The operator of a glue valve sets how far its spool draws glue back by moving the upper stop of the air piston. This part is that stop and its hand grip.

Heights count from the valve cap's top face, upward.

- Cap: M5 thread down to −7 mm; its 4.2 mm core hole runs on to −9.4 mm and ends in a 118 degree cone; then a 3.5 mm bore to the underside at −15 mm.
- Piston's top at the normal setting: −17 mm.
- The valve starts to leak if the piston is held below −18.3 mm. Screwed fully in, the part must stop by itself before that.
- An O-ring of 1.8 × 1 mm seals the bore against air at 0.6 MPa.
- A lock nut 2.5 mm thick sits on the cap.
- An air elbow stands 10.7 mm from the axis.
- The piston returns against this part with up to 110 N, from its spring and air at 0.6 MPa.
- Turned by hand, then locked by the nut; 300 a year.

One turned piece does the whole job: grip, M5 thread, seal carrier and stop. Stainless 303 turns well and needs no coating on the thread.

The grip is 13 mm across and 12 mm long, and clears the air elbow by 4 mm. It starts 7 mm above the cap, which leaves room for the lock nut. One turn moves the stop 0.8 mm.

Below the thread the stem is 3.45 mm for the 3.5 mm bore. Its groove, 1.9 mm in diameter, leaves 0.8 mm for the 1 mm cord, a squeeze of 20%. The ring then stands about 3.9 mm across, so it passes the thread's 4.2 mm core when the knob is screwed in.

A 4 mm collar between stem and thread is the safety stop. It meets the cone under the thread after 0.6 mm, with the stem's end at −17.6 mm, while the valve is still shut.

CAD program (CadQuery, mm):

```python
"""Stroke knob. Its stem is the piston's upper stop, and so sets the suck-back. Screwed right in, its collar seats in the cap while the valve is still shut.
The cap's top face, from which the brief counts heights, is at z = 91 here."""

import cadquery as cq

BORE_FLOOR = 65
STROKE = 3
PISTON_H = 6
PISTON_Z = BORE_FLOOR + STROKE
KNOB_D = 13
KNOB_Z = (98, 110)
STEM_D = 3.45
STEM_THREAD = 86
STEM_GROOVE = (1.9, 77.3, 78.7)
STEM_COLLAR, STEM_STOP = 4, (82, 82.15)  # its cone matches the floor of the cap's tapped hole
KNOB = [(STEM_D / 2 - 0.4, PISTON_Z + PISTON_H), (STEM_D / 2, PISTON_Z + PISTON_H + 0.4), (STEM_D / 2, STEM_STOP[0]), (STEM_COLLAR / 2, STEM_STOP[1]),
        (STEM_COLLAR / 2, STEM_THREAD - 0.5), (2.5, STEM_THREAD), (2.5, KNOB_Z[0]),
        (KNOB_D / 2 - 1, KNOB_Z[0]), (KNOB_D / 2, KNOB_Z[0] + 1), (KNOB_D / 2, KNOB_Z[1] - 1), (KNOB_D / 2 - 1, KNOB_Z[1])]


def turned(profile):
    """Revolves (radius, height) points about z, closed along the axis."""
    points = [(0, profile[0][1]), *profile, (0, profile[-1][1])]
    return cq.Workplane("XZ").polyline(points).close().revolve(360, (0, 0, 0), (0, 1, 0))


def groove(d, z0, z1, outside=40):
    """A turned groove down to diameter d."""
    return cq.Workplane("XY", origin=(0, 0, z0)).circle(outside / 2).circle(d / 2).extrude(z1 - z0)


result = turned(KNOB).cut(groove(*STEM_GROOVE))
```
